A narrow wheeled cabinet, 300 × 200 mm outside, needs a floor that carries its casters and a compressor. Yearly need: 10.

Positions in mm from the middle of the front edge, x right, y back:
- Four casters centred at (±120, 21) and (±120, 179). Each takes four M5 screws from below, on 46 (x) by 28 (y). The upper side is out of reach when they are fitted.
- Four rubber mounts at (±85, 45) and (±85, 155), held by M5 screws from below, carry 3.4 kg running at 1,450 rpm.
- A capacitor's M4 screw at (22.7, 42.6).
- At least 45 cm² of cooling inlet between the mounts, which also drains spills.
- The walls, 1.2 thick, stand on the plate's edge and are welded to it.
- The loaded cabinet weighs 20.5 kg and may stand on two wheels. It tips easily, so weight is welcome here, up to 1.5 kg.

Weight is useful at this level, so the plate is 3 mm steel: about 1.3 kg, where 1.2 mm sheet would give 0.5. The thickness also carries 100 N per caster, the case of two wheels bearing the load, without any folded edge. The part stays flat and needs only laser cutting.

The sixteen caster holes are 6.4 mm, for pressed-in M5 nuts, since nobody can reach above them. The outermost lie 7 mm from two edges. A nut 8.7 mm across then clears the inside of the 1.2 mm wall by about 1.4 mm, so the wheels stand as wide as the cabinet allows.

Two fields of nine slots, each 60 × 5 mm, give 53 cm² of inlet. They lie between x = -65 and 65, clear of the mounts, and let spilled liquid out. Mount holes are 5.5 mm and the capacitor's hole 4.5 mm, plain clearance. Powder coat follows welding.

CAD program (CadQuery, mm):

```python
"""Floor plate."""

from math import cos, radians, sin
import cadquery as cq

SHEET = 1.2
FLOOR_T = 3.0
FOLD = 2 * SHEET  # outside radius of the walls' bends, which the plate's corners follow
CLEARANCE = {3: 3.4, 4: 4.5, 5: 5.5, 6: 6.6}
CLINCH = {3: (4.2, 6.3, 1.5), 4: (5.4, 7.9, 2.0), 5: (6.4, 8.7, 2.0)}  # self-clinching nuts: hole, body, height
WIDTH = 300
DEPTH = 200
MIDDLE_Y = DEPTH / 2
VENT, VENT_PITCH, VENT_COUNT = (60, 5), 8, 9
VENT_X = (-105, -35, 35)
FLOOR_VENT_Y = 130
CASTER_X = 120
CASTER_INSET = 21
CASTER_HOLES = (46, 28)
CASTER_Y = (CASTER_INSET, DEPTH - CASTER_INSET)
MOUNT_AT = (85, 55)
CAPACITOR_AT = (0, 32)
CAPACITOR_TURN = 25
CAPACITOR_TAB = 25


def pair(centre, pitch):
    return centre - pitch / 2, centre + pitch / 2


def polar(r, angle):
    return r * cos(radians(angle)), r * sin(radians(angle))


CASTERS = [(x, y) for y in CASTER_Y for x in (-CASTER_X, CASTER_X)]
CASTER_SCREWS = [(u, v) for x, y in CASTERS for u in pair(x, CASTER_HOLES[0]) for v in pair(y, CASTER_HOLES[1])]
MOUNTS = [(x, y) for x in pair(0, 2 * MOUNT_AT[0]) for y in pair(MIDDLE_Y, 2 * MOUNT_AT[1])]
CAPACITOR_SCREW = tuple(c + d for c, d in zip(CAPACITOR_AT, polar(CAPACITOR_TAB, CAPACITOR_TURN)))
VENTS = [
    (x, FLOOR_VENT_Y + (i - (VENT_COUNT - 1) / 2) * VENT_PITCH)
    for x in VENT_X[1:]
    for i in range(VENT_COUNT)
]

floor = (
    cq.Workplane("XY")
    .box(WIDTH, DEPTH, FLOOR_T, centered=(True, False, False))
    .edges("|Z")
    .fillet(FOLD)
    .faces(">Z")
    .workplane(origin=(0, 0, 0))
    .pushPoints(CASTER_SCREWS)
    .hole(CLINCH[5][0])
    .pushPoints(MOUNTS)
    .hole(CLEARANCE[5])
    .pushPoints([CAPACITOR_SCREW])
    .hole(CLEARANCE[4])
    .pushPoints(VENTS)  # air inlet and drain
    .slot2D(*VENT)
    .cutThruAll()
)

result = floor
```
